- Ties one run of an endless toothed belt to a robot's slide, so that a telescopic arm doubles its stroke.
- Datum: the slide's flat face. The belt runs parallel to it; the base of its teeth lies 23.3 mm above the face, and the teeth point toward the face.
- Belt: 5M, 25 mm wide, body 1.7 mm, teeth 2 mm high. It continues beyond the clamp at both ends.
- A flat cover plate, 41 x 45 x 4 mm, goes on top. M4 screws at ±15.5 mm along the belt and ±17.5 mm across it run through to threads in the slide.
- Load along the belt: up to 335 N, either way, every cycle.
- The belt should be squeezed by 0.2 mm.
- 600 pieces a year.

The belt's height above the slide fixes the channel's floor at 23.3 mm. The rest follows from gripping eight teeth, about 42 N each.

The block is 41 x 45 x 24.8 mm, milled from 6061-T6. The channel is 1.5 mm deep, so a cover seated on the block squeezes the 1.7 mm belt by 0.2 mm. It is 25.4 mm wide for a 25 mm belt and open at both ends, because the belt carries on.

Eight grooves, 3.2 mm wide and 2.2 mm deep, cross the floor at 5 mm pitch. They run past the channel's sides, so the cutter's round ends lie outside the belt.

Four 4.5 mm holes go right through, and one set of screws holds cover, belt and block. The pull tips the block with 335 × 23.3 = 7.8 N m. With screws 31 mm apart that is about 126 N each. Anodising keeps the grooves from wearing.

The model, in CadQuery:

```python
"""Slide clamp."""

import math
import cadquery as cq

M4_CLEAR = 4.5
GUIDE_H = 30

# HTD5 belt
PITCH = 5
BELT_W = 25
BODY = 1.7
TOOTH = 2
GROOVE = 3.2
IDLER_D = 40  # idler: the wheel that its back bends round
GRIP = 8  # grip: teeth in a clamp
BELT_SQUEEZE = 0.2
BELT_PLAY = 0.4
STAGE_T = 30
FIRST_X = -GUIDE_H - STAGE_T / 2

# clamp size
length = (GRIP + 1) * PITCH - math.ceil(GROOVE)
width = BELT_W + 2 * math.ceil(GROOVE) + 12

groove_depth = TOOTH + 0.2
land_rise = BODY - BELT_SQUEEZE

SLIDE_CLAMP_H = -FIRST_X - IDLER_D / 2 - BODY
land = SLIDE_CLAMP_H + land_rise

top = cq.Workplane("XY", origin=(0, 0, land))

# A channel for a belt that runs along x, with grooves for its teeth in the floor.
# The clamp plate is screwed down onto the lands beside it.
channel = top.rect(length + 20, BELT_W + BELT_PLAY).extrude(-land_rise)
grooves = (
    top.rarray(PITCH, 1, GRIP, 1)
    .slot2D(BELT_W + GROOVE + BELT_PLAY, GROOVE, 90)
    .extrude(-(land_rise + groove_depth))
)

clamp = (
    cq.Workplane("XY")
    .box(length, width, land, centered=(True, True, False))
    .cut(channel)
    .cut(grooves)
)

# Clearance holes
holes = (
    cq.Workplane("XY")
    .rarray(length - 10, width - 10, 2, 2)
    .circle(M4_CLEAR / 2)
    .extrude(land)
)

result = clamp.cut(holes)
```
